Mesh panels fence off a pile turner in a print shop. This part is the upright at each end of a panel. Panels meet in a straight line or at a corner, and the end ones meet a portal post.

- Heights are from the floor. The upright stands on a 15 mm foot plate and ends at 1,862 mm.
- Neighbouring panels are joined by M6 screws at 338.5 and 1,538.5 mm, set from inside the guarded area.
- Rails 40 mm square meet it at the top and at 150 to 190 mm.
- Someone leaning on the fence may bring 300 N at 1,100 mm.
- One part must serve left and right ends, and straight and corner joints.
- Dry hall, painted. 280 a year.

Fourteen to a machine makes one common part worth some thought. I saw 40 x 40 x 2 mm tube in S235 to 1,847 mm, flush with the rails. Leaning gives 300 N × 1.1 m = 330 N m at the foot, or 95 MPa. The drilled section at the lower joint sees 300 N × 0.76 m = 228 N m, or about 80 MPa.

The joints need a screw through one wall and a way to reach it. At both heights I drill a 7 mm hole in the wall at the panel's end, for a straight joint. Opposite is an 18 mm hole that lets the screw, nut and tool into the tube. A corner joint uses the adjacent wall, toward the guarded area. With the same pair of holes there, the 18 mm one would face out of the guarded area, and the screw couldn't be set from inside as the brief asks. I therefore drill that wall 9 mm for an M6 blind rivet nut and leave the one opposite whole; the screw comes from inside, through the other panel's upright. It is an M6 x 16, for 2 mm of wall and 14 mm of nut. Only the uprights that take a corner screw get rivet nuts, four nuts to a machine.

The two joint heights lie 600 mm above and below the upright's middle. Turned upside down, it therefore has its holes at the same heights but handed the other way, and serves the panel's other end. That saves a left and a right version. A quarter turn wouldn't do, since it brings the 9 mm hole where the 7 mm one belongs. All holes are drilled square to the tube, so a stop on the saw and one drilling jig are enough.

The part in build123d (millimetres):

```python
"""Fence upright. z = 0 is its lower end, 15 mm above the floor."""

import math
from build123d import *

FRONT = (1, 0, 0)
BACK = (-1, 0, 0)
FAR = (0, 1, 0)
NEAR = (0, -1, 0)
UP = (0, 0, 1)
SIDES = (1, -1)  # upper and lower joint
CLEARANCE = {4: 4.5, 5: 5.5, 6: 7, 8: 9, 10: 11, 12: 13.5, 16: 17.5}  # ISO 273, medium; coarse for M6
RIVET_NUT = {4: (6, 10), 5: (7, 12), 6: (9, 14), 8: (11, 17)}  # hole and length by thread
FENCE = (40, 40, 2)
FENCE_TOP = 1862
FENCE_FOOT = (40, 150, 15)
FENCE_BOLT_Z, ACCESS_HOLE = [(FENCE_FOOT[2] + FENCE_TOP) / 2 + s * 600 for s in SIDES], 18


def at(x, y, z, up=UP, along=None):
    """A place whose z axis points `up` and whose x axis points `along`."""
    return Plane((x, y, z), x_dir=along or (FAR if up in (FRONT, BACK) else FRONT), z_dir=up).location


ON_END = (Align.CENTER, Align.CENTER, Align.MIN)


def outline(*points):
    """A face through the corners (x, y), or (x, y, radius) where a corner is rounded."""
    spots, ends, edges = [Vector(p[0], p[1]) for p in points], [], []
    for k, (here, point) in enumerate(zip(spots, points)):
        back, ahead = (spots[k - 1] - here).normalized(), (spots[(k + 1) % len(spots)] - here).normalized()
        r, half = point[2] if len(point) > 2 else 0, math.radians(back.get_angle(ahead)) / 2
        ends.append((here + back * (r / math.tan(half)), here + (back + ahead).normalized() * (r / math.sin(half) - r) if r else None, here + ahead * (r / math.tan(half))))
    for k, (first, crown, last) in enumerate(ends):
        if (first - ends[k - 1][2]).length > 1e-6:
            edges.append(Edge.make_line(ends[k - 1][2], first))
        if crown:
            edges.append(Edge.make_three_point_arc(first, crown, last))
    face = Face(Wire(edges))
    return face if face.normal_at().Z > 0 else -face


def oblong(x0, x1, y0, y1, r=0):
    return outline((x0, y0, r), (x1, y0, r), (x1, y1, r), (x0, y1, r))


def panel(a, b, r=0):
    return oblong(-a / 2, a / 2, -b / 2, b / 2, r)


def hollow_section(w, h, wall):
    return Face(panel(w, h, 2 * wall).outer_wire(), [panel(w - 2 * wall, h - 2 * wall, wall).outer_wire()])


def rod(d, start, way, length, mode=Mode.ADD):
    with Locations(at(*start, way)):
        Cylinder(d / 2, length, align=ON_END, mode=mode)


with BuildPart() as part:
    extrude(hollow_section(*FENCE), FENCE_TOP - FENCE_FOOT[2])
    for z in FENCE_BOLT_Z:  # a bolt hole, a corner joint's rivet nut, and a hole for the tool opposite the bolt
        for way, d in ((FRONT, CLEARANCE[6]), (NEAR, RIVET_NUT[6][0]), (BACK, ACCESS_HOLE)):
            rod(d, (0, 0, z - FENCE_FOOT[2]), way, FENCE[0], Mode.SUBTRACT)

result = part.part
```
